- The pivot on which one arm of a spraying drone folds down by 84 degrees, by hand, several times a day.
- Datum: middle of the hinge, along the pin.
- Fork: two aluminium lugs, each from 14 to 28 mm either side of the middle, reamed to 10 mm.
- Tongue between them: two bronze bushes, bore 10.08 mm, each from 0.8 to 13.8 mm.
- An M8 locknut, 9.2 mm high, closes one end against the fork's outer face. The pin must come out for service.
- Worst load: 4.6 kN across the pin, from tongue to fork, at full thrust.
- Rain, dust and fertiliser; no regular greasing.
- 1,600 a year, four a machine.

Shear is easy here: 2.3 kN on each side of a 10 mm pin is 30 MPa. Bending decides the material. With each force taken at the middle of its lug and bush, the lever is 13.7 mm and the moment 31.5 N m, or about 325 MPa. Annealed 304 would bend, so I use 420 and harden it. That also gives a surface that lasts in bronze without grease.

The pin is turned and threaded soft, hardened, then ground to 9.96 mm where it runs. A 16 mm head stops it at one side. The full diameter ends 26.5 mm out on the other, inside the lug, so the nut seats on the fork and not on the pin's shoulder. An undercut lets the thread run out there. The shear planes stay on the full shank, away from the thread.

With a plain round head, a spanner couldn't hold the pin while the locknut drags it round, and the nut could be neither run home nor undone properly for service. So the head has two flats 13 mm apart over its full 4 mm height, milled while the steel is soft. They take the same size of spanner as the nut.

CAD program (build123d, mm):

```python
"""Hinge pin."""

from build123d import *

PITCH = {3: 0.5, 4: 0.7, 5: 0.8, 6: 1, 8: 1.25, 10: 1.5, 12: 1.75, 16: 2}
HINGE_PIN = [(0, -40), (3, -40), (4, -39), (4, -29.5), (3.1, -29.5), (3.1, -27), (4.5, -27), (4.98, -26.5), (4.98, 28), (8, 28), (8, 31.5), (7.5, 32), (0, 32)]
HEAD_FLATS = 13  # across the head, as on the nut: a spanner holds the pin while the locknut turns


def drill(table):
    """Cuts the holes of a table; a tapped or reamed hole has its pilot and the drill's point under it."""
    for row in table:
        r, depth = row["d"] / 2, row["depth"]
        core, extra = pilot(row)
        steps = [(r, -1), (r, depth)] + ([(core / 2, depth), (core / 2, depth + extra)] if extra else [])
        tool = Solid.revolve(Face(Wire.make_polygon([(x, 0, z) for x, z in [(0, -1), *steps, (0, depth + extra + 0.3 * core)]])), 360, Axis.Z)
        add(Plane(row["at"], z_dir=row["along"]).location * tool, mode=Mode.SUBTRACT)


def pilot(row):
    """The drill of a hole, and how much deeper it goes than the tap or reamer."""
    if row["kind"] == "tap":
        return round(row["d"] - PITCH[row["d"]], 1), 2 * PITCH[row["d"]]
    return (round(row["d"] - 0.2, 1), 1) if row["kind"] == "ream" else (row["d"], 0)


def turn(profile, mode=Mode.ADD):
    """Revolves (radius, z) corners about z."""
    with BuildSketch(Plane.XZ) as section:
        outline(profile)
    revolve(section.sketch, Axis.Z, mode=mode)


def outline(points, radius=0, mode=Mode.ADD):
    """Adds a polygon, with round corners if a radius is given, to the open sketch."""
    area = sum(a[0] * b[1] - a[1] * b[0] for a, b in zip(points, points[1:] + points[:1]))
    with BuildSketch() as shape:
        Polygon(*(points if area > 0 else points[::-1]), align=None)
        if radius:
            fillet(shape.vertices(), radius)
    add(shape.sketch, mode=mode)


profile = HINGE_PIN
table = ()

with BuildPart() as piece:
    turn(profile)
    with Locations(*[(s * (HEAD_FLATS / 2 + 2), 0, 30) for s in (1, -1)]):
        Box(4, 20, 6, mode=Mode.SUBTRACT)  # passes the head at both ends, and clears the shank
    drill(table)

result = piece.part
```
